A mobile robot's drive wheel hangs on a swinging plate of 8 mm mild steel, and this hub gives the plate its pivot on a fixed 16 mm pin. Measured along the pin from its shoulder, the plate lies from 54 to 62 mm and a retaining washer sits at 62.2. Two sintered bronze bushes, 16 × 20 × 16 mm, run on the pin, and the swing is ±3°. With the robot standing and its arm stretched out, take 1.0 kN across the pin and 85 N m of tilting. There is floor dust, and a year's production takes 100 hubs.

Tilting governs here, so the bushes belong as far apart as the pin allows. The hub is 61.8 mm long, from 0.2 mm off the shoulder to the plate's outer face, which leaves 0.2 mm of play at each end. The bush centres are then 45.8 mm apart.

The harder-pressed bush takes 85/0.0458 + 500 = 2.4 kN, or 9 MPa on its 16 × 16 mm. The hub is 30 mm outside and 20 mm inside. Its section modulus is 2,130 mm³. At worst the inner bush is the harder-pressed one: its 2.36 kN acts 45.8 mm from the plate's inner face and bends the hub there with 108 N m, or 51 MPa, which is low for S235.

Mild steel welds to the plate without special care. The piece is a plain sleeve, turned and bored through in one chucking so that both bush seats share an axis. Welding pulls the bore, so it is reamed afterwards. Chamfers of 0.5 mm lead the bushes in.

The part in build123d (millimetres):

```python
"""Pivot hub. z runs outward along the pin; z = 0 is the hub's inner end, 0.2 mm off the pin's shoulder."""

import functools
import math
from build123d import *

WALL_Y = 100
PIN_FOOT = 10
SWING_Y = 164
SWING_T = 8
HUB_D = 30
BUSH_D = 20
HUB_L = SWING_Y - WALL_Y - PIN_FOOT - 0.2
Z = (0, 0, 1)
CUT = Mode.SUBTRACT


def corners(points):
    """A closed outline of (u, v) or (u, v, radius) points, as a list of single points and three-point arcs."""
    out = []
    for a, p, b in zip(points[-1:] + points[:-1], points, points[1:] + points[:1]):
        here = Vector(*p[:2])
        if len(p) < 3 or not p[2]:
            out.append([here])
            continue
        u, v = (Vector(*a[:2]) - here).normalized(), (Vector(*b[:2]) - here).normalized()
        half = math.acos(u.dot(v)) / 2
        out.append([here + u * (p[2] / math.tan(half)), here + (u + v).normalized() * (p[2] / math.sin(half) - p[2]), here + v * (p[2] / math.tan(half))])
    return out


def outline(points, plane=Plane.XY):
    turns = corners(list(points))
    with BuildSketch(plane) as sketch:
        with BuildLine():
            for here, after in zip(turns, turns[1:] + turns[:1]):
                if len(here) == 3:
                    ThreePointArc(*here)
                if (after[0] - here[-1]).length > 1e-6:
                    Line(here[-1], after[0])
        make_face()
    return sketch.sketch


def turned(profile, mode=Mode.ADD, about=Z):
    """A profile of (radius, height) points revolved about z or x."""
    plane = Plane.XZ if about == Z else Plane.ZX
    revolve(outline(profile, plane), Axis((0, 0, 0), about), mode=mode)


def drill(holes):
    """Drilled, tapped, reamed and countersunk holes; threads stand at their major diameter."""
    cutters = []
    for h in holes:
        r, deep = h.get("ream", h["d"]) / 2, h["depth"]
        mouth = [(r, -0.5)]
        if "tap" in h:
            mouth = [(h["tap"] / 2, -0.5), (h["tap"] / 2, h["tap_depth"]), (r, h["tap_depth"])]
        if "countersink" in h:
            mouth = [(h["countersink"] / 2 + 1, -1), (r, h["countersink"] / 2 - r)]
        cutters.append(Plane(origin=h["at"], z_dir=h["along"]) * cutter(((0, mouth[0][1]), *mouth, (r, deep), (0, deep + 0.55 * r * ("ream" in h)))))
    add(cutters, mode=CUT)


@functools.cache
def cutter(profile):
    with BuildPart() as tool:
        turned(profile)
    return tool.part


PIVOT_HUB_PROFILE = [(BUSH_D / 2 + 0.5, 0), (HUB_D / 2, 0), (HUB_D / 2, HUB_L + SWING_T), (BUSH_D / 2 + 0.5, HUB_L + SWING_T), (BUSH_D / 2, HUB_L + SWING_T - 0.5), (BUSH_D / 2, 0.5)]
profile = PIVOT_HUB_PROFILE
holes = ()

with BuildPart() as part:
    turned(profile)
    if holes:
        drill(holes)

result = part.part
```
